- Holds the free end of a conveyor's drive roller, on the outside of a side rail. The shaft's other end is located lengthwise by its own bearing.
- Datum: the shaft's axis where it meets the rail's outer face.
- Bearing 6001: 12 x 28 x 8 mm, its inner ring pressed on the shaft. It must be able to shift 1 mm each way along the shaft.
- The shaft ends 10 mm outside the rail's face.
- Rail: 80 mm high, with a 22 mm hole round the shaft. The axis lies 6 mm above the rail's middle. Two slots for M6 nuts run along its face, 20 mm above and below that middle.
- Load: 3.5 N m on a 31 mm radius pulls the belt with 113 N. Allow three times that on the roller for belt tension, half of it here: 170 N along the conveyor, at 50 rpm.
- Dry room, 10 to 40 °C, two shifts; 60 a year.

One end of the shaft is fixed, so this end must float, or errors in the rails' spacing would load both bearings sideways. The inner ring is pressed on, which leaves the outer ring to slide. Its seat is bored 28 H7 and 10 mm deep for an 8 mm bearing, which gives 1 mm each way.

The seat opens toward the rail. The rail's face round its 22 mm hole stops the outer ring on one side, and a 2 mm shoulder with a 24 mm bore stops it on the other. No retaining ring is needed. The plate is 12 mm thick, so the shaft's end stays 2 mm inside it.

Four M6 screws on a 40 x 40 mm square meet the rail's two slots. The 60 mm square plate is centred on the rail, so the seat lies 6 mm above its middle. Counterbores sink the heads.

I mill it from 6061-T6 flat bar, bore the seat and anodise it with the seat masked. Pressure in the seat is 170 N / (28 x 8) = 0.8 MPa.

The model, in CadQuery:

```python
"""Bearing flange."""

import cadquery as cq

SIDES = (-1, 1)
CLEAR = {2.5: 2.9, 3: 3.4, 4: 4.5, 5: 5.5, 6: 6.6, 8: 9}
COUNTERBORE = {2.5: 5, 3: 6, 4: 7.5, 5: 9.5, 6: 11, 8: 14}
LEAD_IN = 0.5
RAIL_W = 40
ROLLER_LIFT = 6  # over the rails' middle, so that the belt's return run hangs clear of the frame
ROLLER_BEARING = (12, 28, 8)
BEARING_SHOULDER = 24
SHAFT_FLOAT = 1  # the drive roller's near bearing floats that far each way
FLANGE_T, FLANGE_GRIP, FLANGE_BOLTS = 12, 5.5, [(u, side * RAIL_W / 2 - ROLLER_LIFT) for u in (-20, 20) for side in SIDES]


def bearing_flange(half, middle=0, play=0):
    plate = (
        cq.Workplane("XY")
        .center(0, middle)
        .rect(2 * half, 2 * half)
        .extrude(FLANGE_T)
        .edges("|Z")
        .fillet(6)
    )
    # H7 for a bearing 6001
    bearing_seat = cq.Workplane("XY").circle(ROLLER_BEARING[1] / 2).extrude(ROLLER_BEARING[2] + 2 * play)
    return (
        plate.cut(bearing_seat)
        .faces("<Z")
        .edges(cq.selectors.RadiusNthSelector(-1))
        .chamfer(LEAD_IN)
        .faces(">Z")
        .workplane(origin=(0, 0, FLANGE_T))
        .hole(BEARING_SHOULDER)
        .faces(">Z")
        .workplane(origin=(0, 0, FLANGE_T))
        .pushPoints(FLANGE_BOLTS)
        .cboreHole(CLEAR[6], COUNTERBORE[6], FLANGE_T - FLANGE_GRIP)
    )


result = bearing_flange(30, -ROLLER_LIFT, SHAFT_FLOAT)
```
